The last mesh of a robot's forearm drive has about 0.04 mm of play, and this gear is there to take it out. It sits on the forearm's Ø130.02 journal, between a shoulder of Ø135 and a fixed gear of module 1.5 with 113 teeth, whose face is 8 mm behind that shoulder. Both gears mesh with one 19-tooth pinion, 99 mm from the forearm's axis. A key 8 mm wide stands 3 mm proud of the journal and reaches into this gear's space. At assembly the gear is levered round by its teeth until the play is gone; then the whole stack is clamped with about 70 kN. The drive peaks at 120 N·m, in grease. Yearly need: 200.

To share the pinion it must have the same teeth as its neighbour: module 1.5, 113 of them, over the full 8 mm between the two faces. Peak torque is 120 / 0.08475 = 1.4 kN at the teeth. If this gear takes it alone, the tooth root sees about 260 MPa by Lewis's formula, which calls for case-hardened 16MnCr5. It is turned from tube, broached, hobbed and hardened. Then the faces are ground flat and parallel, since the stack is clamped through them. The bore is ground, to 130.06, so that it still turns on the journal, and the flanks after it.

The keyway is 9 mm wide for the 8 mm key. Taking up the play needs only 0.03 mm at that radius; the rest of the half millimetre each way allows for error between teeth and keyway. So the key doesn't drive this gear. Friction does: 70 kN × 0.1 × 66 mm is about 460 N·m on one face alone, nearly four times the peak.

The part in FreeCAD (millimetres):

```python
"""Setting gear. z runs forward along the forearm: the fixed gear's face lies at z = -37 and the shoulder at z = -29."""

import math
import FreeCAD as App
import Part
from FreeCAD import Vector

PLAY = 0.04  # added to the journal's diameter for the gear's bore
SEAT = 0.01  # added to the diameter of a journal and taken off that of a bearing's housing; twice on the forearm's large bearings
LEAD_IN = 0.5
KEY = {4: (4, 2.5, 1.8), 5: (5, 3, 2.3), 6: (6, 3.5, 2.8), 8: (7, 4, 3.3)}  # DIN 6885: height, depth in shaft, depth in hub
B61826_BORE = 130
MODULE, TEETH = 1.5, 113
RING_GEAR_END = -29
BACKLASH = 0.02
RING_SPLIT = -37
SPLIT_KEYWAY = 9


def polar(r, angle, z):
    return Vector(r * math.cos(math.radians(angle)), r * math.sin(math.radians(angle)), z)


def turned(profile):
    """Revolves a profile of (r, z) about z."""
    points = [Vector(r, 0, z) for r, z in profile]
    face = Part.Face(Part.makePolygon(points + points[:1]))
    return face.revolve(Vector(0, 0, 0), Vector(0, 0, 1), 360)


def keyway_reach(d, width):
    return d / 2 + KEY[width][2]


def keyway(d, width, start, end, wide=None):
    """Through a hub of bore d, on its +x side; wide: where it is wider than its key."""
    w = wide or width
    return Part.makeBox(keyway_reach(d, width), w, end - start, Vector(0, -w / 2, start))


def tip_r(module, teeth):
    return module * (teeth + 2) / 2


def gear_teeth(module, teeth, start, end):
    """Involute gaps of 20 degrees to cut into a blank; the first gap lies on +x."""
    pitch = module * teeth / 2
    base, root, tip = pitch * math.cos(math.radians(20)), pitch - 1.25 * module, tip_r(module, teeth) + 0.1

    def involute(angle):
        return math.tan(angle) - angle

    half = (math.pi * module / 4 + BACKLASH / 2) / pitch - involute(math.radians(20))

    def flank(r, way):
        return polar(r, way * math.degrees(half + involute(math.acos(base / r))), start)

    outside = Vector(tip + 1, 0, start)
    gap = Part.Wire([
        Part.Arc(flank(root, -1), flank((root + tip) / 2, -1), flank(tip, -1)).toShape(),
        Part.LineSegment(flank(tip, -1), outside).toShape(),
        Part.LineSegment(outside, flank(tip, 1)).toShape(),
        Part.Arc(flank(tip, 1), flank((root + tip) / 2, 1), flank(root, 1)).toShape(),
        Part.LineSegment(flank(root, 1), flank(root, -1)).toShape(),
    ])
    cutter = Part.Face(gap).extrude(Vector(0, 0, end - start))
    return [cutter.rotated(Vector(0, 0, 0), Vector(0, 0, 1), i * 360 / teeth) for i in range(teeth)]


REAR_SEAT = B61826_BORE + 2 * SEAT
RING_GEAR_BORE = REAR_SEAT + PLAY
SPLIT_BLANK = [
    (RING_GEAR_BORE / 2 + LEAD_IN, RING_SPLIT),
    (tip_r(MODULE, TEETH), RING_SPLIT),
    (tip_r(MODULE, TEETH), RING_GEAR_END),
    (RING_GEAR_BORE / 2 + LEAD_IN, RING_GEAR_END),
    (RING_GEAR_BORE / 2, RING_GEAR_END - LEAD_IN),
    (RING_GEAR_BORE / 2, RING_SPLIT + LEAD_IN),
]

ring = turned(SPLIT_BLANK)
ring = ring.cut(gear_teeth(MODULE, TEETH, RING_SPLIT, RING_GEAR_END))
ring = ring.cut(keyway(B61826_BORE, 8, RING_SPLIT, RING_GEAR_END, SPLIT_KEYWAY))

result = ring
Part.show(result)
```
